- Left half of the head on a toy crane's boom. With a right half, which it meets at the boom's middle plane, it grips the boom's end and carries the hook.
- Datum: the hook's pivot, in the middle plane; u along the boom, v up.
- Boom end: centred at v = 16. A shoulder at u = −10.1, then a neck 8 wide and 12 high, then a flange 12 wide and 16 high from u = −8.1 to −6.
- Hook: 3 mm thick, with a 2.7 mm eye, 6.1 mm across. Its 2.2 mm neck runs from the eye to (5.1, −11.6) and must swing back by 84°.
- A foam washer, 5 mm across and 1 thick, lies on the left of the eye. Squeezed by 0.35 mm, it keeps the empty hook where it is set.
- Screws: two 2.3 × 6.5 mm tapping screws come from the right half, at (0.3, 14.9) and (7.3, 24), and reach 4.9 mm past the middle plane.
- Load: 50 g on the hook.
- It should look like a head with two sheaves; 60,000 a year.

Splitting the head at the middle plane lets it close round the boom's flange and the hook together, with no pin for either. ABS is enough for a 0.5 N load.

- **Boom:** a 1.8 mm rear wall drops into the 2 mm gap between shoulder and flange, so the head cannot pull off.
- **Hook:** a 2.5 mm spigot reaches to the middle plane and carries half the eye. Behind it, a 5 mm boss ends 2.15 mm out. That leaves 0.65 mm for the washer, which sets the friction.
- **Swing:** a slit 1.6 mm deep, half of the hook's room, follows the neck through its 84°.

A boss and a solid lug take screws from the right half, so no heads show on the left. The sheaves are narrower discs that stand out past the head's edges. Everything draws square to the middle plane, without slides. For this, the boss behind the eye is cut back beyond the sheave, so that the head's lower edge runs on flush. Left round, it would stand 1 mm below that edge from 5.2 to 8.5 mm out, where its draft leans the wrong way, an undercut of 0.03 mm. The washer's seat stays whole.

CAD program (FreeCAD, mm):

```python
"""Left head half. x runs along the boom from the boom's own pivot, y to the left from the middle plane, z up; the hook's pivot is at x = 140.2, z = -4.2."""

import math
import FreeCAD as App
import Part
from FreeCAD import Vector

WALL = 1.8  # outer panels
DRAFT = 0.6  # degrees
SLOPE = math.tan(math.radians(DRAFT))
PILOT = 1.8
BOSS = 5
BOOM_HEIGHT = 23.5
HEAD_U, HEAD_HALF, HEAD_SCREWS, HEAD_LUG = 130.2, 11, [(140.5, 10.7), (147.5, 19.8)], (147.7, -2)
HOOK_EYE = (140.2, -4.2)
HOOK_NECK = (145.3, -15.8)
HOOK_T = 3
HOOK_BORE, HOOK_SWING = 2.7, 84  # it turns on two spigots, far enough to hang plumb up to 58 degrees of slope
HOOK_WASHER, HOOK_SQUEEZE = (5, 1), 0.35  # a foam washer keeps the empty hook where it is set, and lets a load swing it


def polar(at, radius, angle):
    """The point at that radius and angle from another."""
    return (at[0] + radius * math.cos(math.radians(angle)), at[1] + radius * math.sin(math.radians(angle)))


def bearing(a, b):
    """The direction from a to b, in degrees."""
    return math.degrees(math.atan2(b[1] - a[1], b[0] - a[0]))


def outline(corners, y=0.0, inset=0.0):
    """A wire at y from its corners, (x, z) or (x, z, radius); inset moves all its edges inward."""
    points = [Vector(c[0], c[1], 0) for c in corners]
    if sum(a.cross(b).z for a, b in zip(points, points[1:] + points[:1])) < 0:
        return outline(corners[::-1], y, inset)
    runs = []
    for k, p in enumerate(points):
        come = (p - points[k - 1]).normalize()
        go = (points[(k + 1) % len(points)] - p).normalize()
        turn = math.atan2(come.cross(go).z, come.dot(go))
        inward = Vector(-(come + go).y, (come + go).x, 0).normalize()
        p, sense = p + inward * (inset / math.cos(turn / 2)), math.copysign(1, turn)
        radius = corners[k][2] - sense * inset if len(corners[k]) > 2 and corners[k][2] else 0
        reach = radius * abs(math.tan(turn / 2))
        if radius > 0:
            run = [p - come * reach, p + inward * (sense * radius * (1 / math.cos(turn / 2) - 1)), p + go * reach]
        else:
            run = [p]
        runs.append([Vector(q.x, y, q.y) for q in run])
    edges = []
    for run, after in zip(runs, runs[1:] + runs[:1]):
        if len(run) > 1:
            edges.append(Part.Arc(*run).toShape())
        if (run[-1] - after[0]).Length > 1e-6:
            edges.append(Part.LineSegment(run[-1], after[0]).toShape())
    return Part.Wire(edges)


def rect(u0, u1, v0, v1, radius=0):
    return [(u0, v0, radius), (u1, v0, radius), (u1, v1, radius), (u0, v1, radius)]


def hull(*circles, y=0.0):
    """The wire at y round circles (centre, diameter), listed anticlockwise."""
    pairs = list(zip(circles, circles[1:] + circles[:1]))
    normals = [bearing(a, b) - math.degrees(math.acos((da - db) / 2 / math.dist(a, b))) for (a, da), (b, db) in pairs]

    def point(at, d, angle):
        u, v = polar(at, d / 2, angle)
        return Vector(u, y, v)

    edges = []
    for k, ((a, da), (b, db)) in enumerate(pairs):
        sweep = (normals[k] - normals[k - 1]) % 360
        edges.append(Part.Arc(*(point(a, da, normals[k - 1] + sweep * f) for f in (0, 0.5, 1))).toShape())
        edges.append(Part.LineSegment(point(a, da, normals[k]), point(b, db, normals[k])).toShape())
    return Part.Wire(edges)


def rim(solid, y):
    """The edges of a solid's end face at y."""
    return [e for e in solid.Edges if all(abs(v.Point.y - y) < 1e-5 for v in e.Vertexes)]


def prism(corners, depth, edge=0.0, bevel=0.0):
    """An outline extruded along y from the middle plane; it narrows toward its end by the draft, and that end is rounded or chamfered."""
    solid = Part.makeLoft([outline(corners), outline(corners, depth, depth * SLOPE)], True, True)
    if edge:
        solid = solid.makeFillet(edge, rim(solid, depth))
    elif bevel:
        solid = solid.makeChamfer(bevel, rim(solid, depth))
    return solid


def rod(at, d, start, end, taper=DRAFT, edge=0.0):
    """A boss, or the pin that cores a hole."""
    length = abs(end - start)
    way = Vector(0, math.copysign(1, end - start), 0)
    solid = Part.makeCone(d / 2, d / 2 - length * math.tan(math.radians(taper)), length, Vector(at[0], start, at[1]), way)
    return solid.makeFillet(edge, rim(solid, end)) if edge else solid


def pilot(at, depth=7.0, lead=0.3):
    """The hole for a tapping screw, with a lead-in chamfer at its mouth."""
    r = (PILOT + 0.05) / 2
    mouth = Part.makeCone(r + lead, r, lead, Vector(at[0], 0, at[1]), Vector(0, 1, 0))
    core = Part.makeCone(r, r - SLOPE * depth, depth - lead, Vector(at[0], lead, at[1]), Vector(0, 1, 0))
    return mouth.fuse(core)


def swung(point, about, angle):
    return polar(about, math.dist(point, about), bearing(about, point) + angle)


top_lug, mid, face = HEAD_SCREWS[1], BOOM_HEIGHT / 2, HEAD_HALF
eye_seat = HOOK_T / 2 + HOOK_WASHER[1] - HOOK_SQUEEZE
plate = [(HEAD_U + 4.4, -5.5, 1), (151.9, -6.2, 3.6), (151.9, 0, 3), (147.7, 3.2, 2), (147.7, 14, 3), (151.6, 17.6, 3), (151.6, 23.4, 3.4), (147, 23.6, 1), (145.5, 24.8, 1), (HEAD_U + 4.4, 24.8, 1)]
swing = hull((HOOK_EYE, 2.4), (swung(HOOK_NECK, HOOK_EYE, -HOOK_SWING), 2.4), (swung(HOOK_NECK, HOOK_EYE, -HOOK_SWING / 2), 2.4), (HOOK_NECK, 2.4))  # the slit for the hook's neck

part = prism(plate, face, bevel=0.3).fuse([
    prism(rect(HEAD_U, HEAD_U + 7, -4.9, 24.2, 2), face - 1.4, edge=1.2),
    rod((142.3, 21), 15.6, 0, 5.4, edge=0.8), rod((140, 0), 18.6, 0, 5.2, edge=0.8),  # the two sheaves
    prism([(134.6, -6), (136, -13.2, 1), (143, -13.2, 1), (146.8, -5)], 3, edge=0.6),
]).removeSplitter()

inset = 3.3 * SLOPE
part = part.cut(Part.makeLoft([
    hull(((140, 21.8), 8), ((142, 22.6), 8.2)),
    hull(((140, 21.8), 8 - 2 * inset), ((142, 22.6), 8.2 - 2 * inset), y=3.3),
], True, True)).removeSplitter()

part = part.cut([
    prism([(HEAD_U + WALL, -3.2), (137, -3.9), (144.2, -3.9), (144.4, 7), (146, 7.4), (146, 14.5), (143.6, 17.5), (143.6, 23), (HEAD_U + WALL, 22.4)], face - 3.2),
    prism(rect(HEAD_U - 1, HEAD_U + 3, mid - 6.1, mid + 6.1), 4.1),
    prism([(146.2, -9), (156, -9), (156, 5.4), (146, 5.4)], face - 2.8),
    rod(HEAD_LUG, 5.4, face, face - 1.1, 45),
    rod((HEAD_LUG[0] + 0.9, HEAD_LUG[1]), 4.6, face - 2.9, face - 2.1, 50),
    rod(HOOK_EYE, 6.5, 0, eye_seat + 0.07),
    Part.Face(swing).extrude(Vector(0, HOOK_T / 2 + 0.1, 0)),
]).removeSplitter()

# beyond the sheave this boss stays inside the head's lower edge, or it wouldn't draw
eye_boss = rod(HOOK_EYE, HOOK_WASHER[0], face - 2.5, eye_seat).cut(Part.makeBox(7, face - 5, 2.8, Vector(137, 5, -8)))
spigot = Part.makeCylinder((HOOK_BORE - 0.2) / 2, eye_seat + 0.4, Vector(HOOK_EYE[0], 0, HOOK_EYE[1]), Vector(0, 1, 0))
spigot = spigot.makeChamfer(0.2, rim(spigot, 0))
part = part.fuse([rod(HEAD_SCREWS[0], BOSS, face - 2, 0), eye_boss, spigot]).removeSplitter()

part = part.cut([pilot(at, 5.6) for at in HEAD_SCREWS] + [rod(top_lug, 5.4, face, face - 4, 10)]).removeSplitter()

result = part
Part.show(result)
```
